Three of these carry each drive board in a robot joint. The board has encoder read heads on its underside, so both its height and its place matter.

Each one stands in a Ø5 hole, 6.5 mm deep, in an aluminium plate. The board's underside is 26 mm above that plate. The board is 1.6 mm thick, and its locating hole is Ø4.5. An M3 × 8 screw with a 0.5 mm washer holds it down from above.

In the tightest joint a toothed wheel turns past, 5.2 mm from your part's axis. Magnetic encoder rings run close by. Mating a plug can press on the board with 70 N. With six joints per robot we use 7,200 a year.

It is a plain turned piece from drawn bar, which suits 7,200 a year. Stainless 303 is practically non-magnetic, so it doesn't disturb the encoder rings beside it, and it cuts freely.

Ø8 leaves 1.2 mm to the passing wheel and a broad shoulder at each end. The lower shoulder sits on the plate and the upper one carries the board, so the 26 mm between them is a single turned length that sets the read heads' height.

Below, a Ø5.03 spigot, 6 mm long, is pressed into the plate. Above, a Ø4.49 pilot places the board in its hole. The pilot is 1.3 mm high, less than the board's 1.6 mm, so the washer clamps the board and not the pilot.

The M3 thread is 8.5 mm deep. The screw reaches 7.2 mm into it and can't bottom.

The model, in build123d:

```python
"""Board pillar."""

from build123d import *

FINE = 0.005  # off the radius of the pilot that centres the board (H7/h6)
PRESS = 0.015  # on the radius of a pressed stub
LEAD = 0.5  # lead-in chamfer
PITCH = {3: 0.5, 4: 0.7, 5: 0.8, 6: 1, 8: 1.25, 10: 1.5}
BOARD_SCREW = (3, 8)
BOARD_THREAD = 8.5
BOARD_PILLAR = 26
PILLAR_D = 8
PILLAR_SPIGOT = (5, 6)
PILLAR_PILOT = (4.5, 1.3)
DOWN = (Align.CENTER, Align.CENTER, Align.MAX)


def chamfered(points):
    """A closed outline of (r, z) corners; a third number chamfers its corner."""
    out = []
    for before, corner, after in zip(points[-1:] + points[:-1], points, points[1:] + points[:1]):
        here = Vector(*corner[:2])
        ends = [here + (Vector(*p[:2]) - here).normalized() * corner[2] for p in (before, after)] if corner[2:] else [here]
        out += [(p.X, p.Y) for p in ends]
    return out


def half_section(points):
    with BuildSketch(Plane.XZ) as sketch:
        with BuildLine():
            Polyline(chamfered(points), close=True)
        make_face()
    return sketch.sketch


def drill(places, d, depth, above=0):
    """Holes down the z of each place; on a curved face they start a little above it."""
    with Locations(*[p * Pos(0, 0, above) for p in places]):
        Cylinder(d / 2, depth + above, align=DOWN, mode=Mode.SUBTRACT)


def tap_blind(places, d, depth):
    drill(places, d, depth)
    drill(places, d - PITCH[d], depth + 2 * PITCH[d])


def board_pillar_outline():
    """Pressed into the end plate. Its shoulder sets the read heads' height, and its pilot their place."""
    (spigot_d, spigot), (pilot_d, pilot), r = PILLAR_SPIGOT, PILLAR_PILOT, PILLAR_D / 2
    spigot_r, pilot_r, top = spigot_d / 2 + PRESS, pilot_d / 2 - FINE, BOARD_PILLAR + pilot
    return [(0, -spigot), (spigot_r, -spigot, LEAD), (spigot_r, 0), (r, 0), (r, BOARD_PILLAR), (pilot_r, BOARD_PILLAR), (pilot_r, top, 0.3), (0, top)]


with BuildPart() as pillar:
    revolve(half_section(board_pillar_outline()), Axis.Z)
    tap_blind([Pos(0, 0, BOARD_PILLAR + PILLAR_PILOT[1])], BOARD_SCREW[0], BOARD_THREAD)

result = pillar.part
```
